Two small ball bearings sit one above the other in the hub of a rocker that swings about 3°, and something must keep them from sliding out of the open end. Their outer rings are 16 mm in diameter and end flush with the hub's 24 mm face; the inner rings measure 10.6 mm outside, and a fixed 10.5 mm sleeve continues from them. The rocker has two M3 threads, each 16 mm from the hub's axis and opposite one another, in arms whose face is level with the hub's. Another rocker lies 10 mm away with the same parts on it, so 5 mm of height is available. The axial load is the rocker's own weight and what hangs on it, under 5 N. 300 a year are needed, for clean, dry surroundings.

With under 5 N to hold, a flat plate does the job. I cut it by laser from 1 mm stainless 304, then tumble and passivate it. With a 2.4 mm pan head on top it takes 3.4 of the 5 mm.

The bore decides whether it works. At 14 mm it laps the outer ring by 1 mm all round, yet stays 1.7 mm clear of the inner ring and the sleeve, which don't turn with the rocker.

The round middle is 22 mm across, so it rests on the hub's face 3 mm beyond the bearing seat and stays inside the hub's edge. Two ears, 9 mm wide, carry 3.4 mm holes at 16 mm from the axis. They run into the middle with 4 mm radii. The part is the same either way up, so it can't be fitted wrongly.

CAD program (CadQuery, mm):

```python
"""Bearing retainer."""

import cadquery as cq

BOTH = (1, -1)
CLEAR = {2: 2.4, 2.5: 2.9, 3: 3.4, 4: 4.5, 5: 5.5}
SHEET = 1
HUB_BORE = 14
RETAINER_SCREW_R = 16
RETAINER_EAR = 9
RETAINER_D = 22
RETAINER_NECK_R = 4


ears = cq.Workplane("XY").slot2D(2 * RETAINER_SCREW_R + RETAINER_EAR, RETAINER_EAR).extrude(SHEET)

retainer = (
    cq.Workplane("XY")
    .circle(RETAINER_D / 2)
    .extrude(SHEET)
    .union(ears)
    .edges("|Z")
    .edges(cq.selectors.BoxSelector((-RETAINER_D / 2, -RETAINER_D / 2, -SHEET), (RETAINER_D / 2, RETAINER_D / 2, 2 * SHEET)))
    .fillet(RETAINER_NECK_R)
    .faces(">Z")
    .workplane(origin=(0, 0, 0))
    .hole(HUB_BORE)
    .pushPoints([(i * RETAINER_SCREW_R, 0) for i in BOTH])
    .hole(CLEAR[3])
)

result = retainer
```
